Inside a hoist-hung gripper's swivel, a 51104 thrust bearing (20 x 35 x 10 mm) must rest on something fixed to the hook's spindle. Design that piece. Take the bearing's underside as datum. The spindle comes down with a shoulder 6 mm above the datum, and below it 3 mm of thread relief, then an M16 x 1.5 thread. A 6 x 35 mm roll pin crosses the axis 14 mm below the datum and must stick out to 20 mm from the axis on one side, where it meets a fixed stop whose tip is 16 mm from the axis. The frame's parts begin 23 mm below the datum. It carries 200 kg, a hard shove puts 9.7 kN on the pin's end, and 20 are needed a year.

The bearing needs a seat, a centre and a lock, and one turned piece gives all three. A spigot of 20.01 mm centres the shaft washer. The shoulder below it is 30 mm across, so it supports the washer beyond the 27.5 mm circle of the balls, and still passes the fixed stop with 1 mm to spare.

The body is 20 mm high and the spigot 6 mm, so the M16 x 1.5 thread runs 26 mm and the spigot's end seats on the spindle's shoulder. The pin hole lies 6 mm from the lower end, which leaves about 14 mm of unbroken thread above it for the 2 kN load.

The stop's 9.7 kN meets the pin about 18 mm from the axis, outside the nut, so the near wall takes more than that. Each 7 mm wall has its middle 11.5 mm from the axis; if the two alone hold the pin, the near one takes 9.7 x (18 + 11.5) / 23 = 12.4 kN. That is 12,400 / (6 x 7) = 300 MPa, so I use 42CrMo4, zinc plated. The hole is drilled and reamed with the nut tight on its own spindle, so the two stay a marked pair.

The part in CadQuery (millimetres):

```python
"""Spindle nut. z = 0 is its lower end; the bearing's underside, the brief's datum, is at z = 20."""

import cadquery as cq

TIGHT = 0.01  # interference of a bearing's seat, k5
EDGE = 0.5  # lead-in chamfer
THRUST_BORE = 20
NUT_D = 30
NUT_H = 20
NUT_SPIGOT = 6
NUT_THREAD = 16
SPINDLE_PIN_D = 6
SPINDLE_PIN_Z = 6


def turned(profile):
    """A body turned about z from its outside profile of (diameter, z)."""
    points = [(0, profile[0][1]), *[(d / 2, z) for d, z in profile], (0, profile[-1][1])]
    return cq.Workplane("XZ").polyline(points).close().revolve(360, (0, 0), (0, 1))


NUT_L = NUT_H + NUT_SPIGOT
NUT_PROFILE = [(NUT_D - 2 * EDGE, 0), (NUT_D, EDGE), (NUT_D, NUT_H), (THRUST_BORE + TIGHT, NUT_H), (THRUST_BORE + TIGHT, NUT_L - EDGE), (THRUST_BORE + TIGHT - 2 * EDGE, NUT_L)]


def make_spindle_nut():
    pin_hole = (
        cq.Workplane("YZ", origin=(0, 0, SPINDLE_PIN_Z))
        .circle(SPINDLE_PIN_D / 2)
        .extrude(NUT_D, both=True)
    )
    return turned(NUT_PROFILE).faces("<Z").workplane().hole(NUT_THREAD).cut(pin_hole)


result = make_spindle_nut()
```
